- Plain bearing for the outer end of a brush roller on a pool cleaner, running in pool water with grit. 160,000 a year.
- Distances run outward from the machine's centre plane.
- Journal: glass-filled polypropylene, 35.4 mm across at 153 mm and 35.8 mm at 170 mm, turning at 52 rpm.
- Shoulders on the roller: a tube end at 153 mm and a toothed rim at 169 mm.
- Seat: a C-shaped bore of about 62.1 mm in a side plate, from 156 to 167 mm. Its mouth, about 61 mm wide, faces the end of the machine. Opposite the mouth is a groove that widens outward from 4.0 to 4.25 mm.
- Load: the track pulls away from the mouth with about 125 N, and up to 380 N at peak motor torque, when the roller at the other end jams.
- No lubricant may reach the pool.

Water is the only lubricant, so the bush is moulded acetal. At 380 N on 35.8 × 15.3 mm the pressure is just 0.7 MPa, and the surface runs at 0.1 m/s.

Grit needs room to pass. The bore opens from 36.1 to 36.4 mm, following the journal's taper, so the gap round a centred journal stays between 0.3 and 0.35 mm. The track's pull closes it on the side away from the mouth and opens it to nearly 0.7 mm on the other. The body is 62 mm across and snaps through the narrower mouth; the track then pulls it into the closed side.

A 67 mm flange behind the plate stops it moving outward, and a 3.6 mm lug in the groove stops it turning. Its length of 15.3 mm leaves 0.7 mm between the roller's shoulders.

A solid ring 13 mm thick would sink and warp. I core it from the flange side, leaving two rings, a 2.5 mm end and six ribs.

CAD program (CadQuery, mm):

```python
"""Wheel bush. A wet plain bearing: flange inside the side plate, and a lug on -X that keeps it from turning. The wheel's rim and the end of the tube hold it between them."""

import math

import cadquery as cq

WALL = 2.5
DRAFT = 0.7
GEAR_Y = 169
BUSH_R = 31
BUSH_Y = 153.3
JOURNAL_R = 17.9
TUB_Y = 156


def turned(profile):
    """A solid of revolution about Z from (r, z) corners."""
    return cq.Workplane("XZ").polyline(profile).close().revolve(360, (0, 0, 0), (0, 1, 0))


def in_pocket(edge):
    """An edge between the pocket's walls, ceiling and ribs, above the ribs' free ends."""
    at = edge.Center()
    return at.z > TUB_Y and JOURNAL_R + 1.1 < math.hypot(at.x, at.y) < BUSH_R - 2


def under_flange(edge):
    """The inside edge where the flange meets the barrel."""
    return (
        edge.geomType() == "CIRCLE"
        and abs(edge.Center().z - (TUB_Y - 0.2)) < 0.01
        and edge.radius() < BUSH_R + 1
    )


bore, end = JOURNAL_R + 0.15, GEAR_Y - 0.4

body = turned([(bore, BUSH_Y), (BUSH_R + 2.5, BUSH_Y), (BUSH_R + 2.5, TUB_Y - 0.2), (BUSH_R, TUB_Y - 0.2), (BUSH_R - 0.12, end - 1), (BUSH_R - 1.1, end), (bore + 0.7, end), (bore + 0.15, end - 0.6)])
pocket = turned([(bore + 2.4, BUSH_Y), (BUSH_R - 2.3, BUSH_Y), (BUSH_R - 2.5, end - WALL), (bore + 2.6, end - WALL)])
ribs = (
    cq.Workplane(cq.Plane(origin=(0, 0, end - 1), xDir=(1, 0, 0), normal=(0, 0, -1)))
    .polarArray(24.6, 0, 360, 6)
    .rect(10, 1.9)
    .extrude(end - BUSH_Y - 2, taper=DRAFT)
)
lug = (
    cq.Workplane("XY", origin=(-BUSH_R, 0, TUB_Y - 0.5))
    .rect(4.4, 3.6)
    .extrude(8, taper=DRAFT)
)

bush = body.cut(pocket).union(ribs)
bush = bush.edges().filter(in_pocket).fillet(1)
bush = bush.edges().filter(under_flange).fillet(0.3)

result = bush.union(lug)
```
